A gearhead stands upright on a robot's arm and drives a belt inside it; this piece carries the gearhead and sets the belt's tension. The arm's flat top is 80 mm wide, with an opening 58 x 46 mm for the pulley, which is 42.6 mm across. Four M5 threads in the arm form a rectangle 82 mm along and 60 mm across, centred 3 mm ahead of the gearhead's axis. From that place the drive must move 3 mm back for tension and 9 mm forward for fitting the belt. The gearhead has a 52 mm pilot, 3 mm high, and M5 threads on a 62 mm circle at 45°. A plug with a 13 mm rim sits on the arm 59 mm behind the axis, and a cover starts at 70 mm. The belt pulls with up to 990 N, 24 mm below the arm's top. 300 a year.

The drive has to slide 12 mm and then hold 990 N. Four slots, 5.5 x 17.5 mm, give that travel over the arm's threads. With about 4 kN in each screw, friction holds 4 × 4,000 × 0.15 = 2.4 kN. Each screw needs a 10 mm steel washer: a bare 8.5 mm head bears on only 13.5 mm² beside its slot, and at 300 MPa it would sink into the aluminium, which yields at about 275 MPa. The washer bears on 26 mm², at 150 MPa.

The plate is 108 x 76 x 8 mm, milled from 6061-T6 flat bar. A seat 3.5 mm deep centres the gearhead's pilot, and a 46 mm hole below it lets the pulley through, so pulley and gearhead go in as one unit.

The gearhead's screws come from below. Their button heads sink into 3 mm recesses, because the underside must slide flat on the arm; 5 mm of metal stays under each head. A round bite of 9 mm radius in the rear edge clears the plug's rim by 2.5 mm when the plate is fully back.

The model, in FreeCAD:

```python
"""Motor plate."""

import math
import FreeCAD as App
import Part
from FreeCAD import Vector

UP = Vector(0, 0, 1)
CENTRE = [(0, 0)]


def pairs(us, vs):
    return [(u, v) for u in us for v in vs]


def both(half):
    return -half, half


def ring(diameter, count, start=0.0, centre=(0, 0)):
    turns = [math.radians(start + 360 * k / count) for k in range(count)]
    return [(centre[0] + diameter / 2 * math.cos(a), centre[1] + diameter / 2 * math.sin(a)) for a in turns]


CLEAR = {3: 3.4, 4: 4.5, 5: 5.5, 6: 6.6, 8: 9, 10: 11, 12: 13.5}
LEAD_IN = 0.5
GEARHEAD_PILOT = 52
GEARHEAD_SCREWS = ring(62, 4, 45)
BAR_SCREWS = pairs((108, 143), [0])
KEY_WAY = 11
WRIST_MOTOR_X = 202
MOTOR_PLATE, PLATE_SLOTS = (108, 76, 8), pairs(both(41), both(30))
PLATE_BACK, PLATE_FORWARD = 3, 9  # it slides back to tension the belt, and forward until the belt passes the pulley's flange
PLATE_TRAVEL = PLATE_BACK + PLATE_FORWARD
PULLEY_WAY, PILOT_DEPTH, BUTTON_SINK = 46, 3.5, (10, 3)


def drilled(body, places, d, bottom, depth):
    for x, y in places:
        body = body.cut(Part.makeCylinder(d / 2, depth, Vector(x, y, bottom)))
    return body


def bored(body, places, d, top, depth):
    """A seat with its lead-in."""
    body = drilled(body, places, d, top - depth, depth)
    for x, y in places:
        body = body.cut(Part.makeCone(d / 2, d / 2 + LEAD_IN, LEAD_IN, Vector(x, y, top - LEAD_IN)))
    return body


def window(body, places, u, v, depth):
    """A slot along x, u long overall and v wide."""
    r = v / 2
    s = u / 2 - r
    shape = Part.Wire([
        Part.LineSegment(Vector(-s, -r, 0), Vector(s, -r, 0)).toShape(),
        Part.Arc(Vector(s, -r, 0), Vector(s + r, 0, 0), Vector(s, r, 0)).toShape(),
        Part.LineSegment(Vector(s, r, 0), Vector(-s, r, 0)).toShape(),
        Part.Arc(Vector(-s, r, 0), Vector(-s - r, 0, 0), Vector(-s, -r, 0)).toShape(),
    ])
    slot = Part.Face(shape).extrude(UP * depth)
    for x, y in places:
        body = body.cut(slot.translated(Vector(x, y, 0)))
    return body


length, width, t = MOTOR_PLATE
plate = Part.makeBox(length, width, t, Vector(-length / 2, -width / 2, 0))
plate = plate.makeFillet(6, [e for e in plate.Edges if abs(e.CenterOfMass.z - t / 2) < 0.01])

# clears the plug's rim when the plate is fully back
rim = Vector(BAR_SCREWS[1][0] + PLATE_BACK - WRIST_MOTOR_X, 0, 0)
notch = Part.makeCylinder(KEY_WAY - 2, t, rim).rotated(rim, UP, 180)  # the seam lies outside the plate
plate = plate.cut(notch)
plate = plate.makeFillet(2, [
    e for e in plate.Edges
    if abs(e.CenterOfMass.z - t / 2) < 0.01
    and abs(e.CenterOfMass.x + length / 2) < 0.01
    and abs(e.CenterOfMass.y) < KEY_WAY
])

plate = bored(plate, CENTRE, GEARHEAD_PILOT, t, PILOT_DEPTH)
plate = drilled(plate, CENTRE, PULLEY_WAY, 0, t)
plate = drilled(plate, GEARHEAD_SCREWS, CLEAR[5], 0, t)
plate = drilled(plate, GEARHEAD_SCREWS, BUTTON_SINK[0], 0, BUTTON_SINK[1])
plate = window(plate, PLATE_SLOTS, CLEAR[5] + PLATE_TRAVEL, CLEAR[5], t)

result = plate.removeSplitter()
Part.show(result)
```
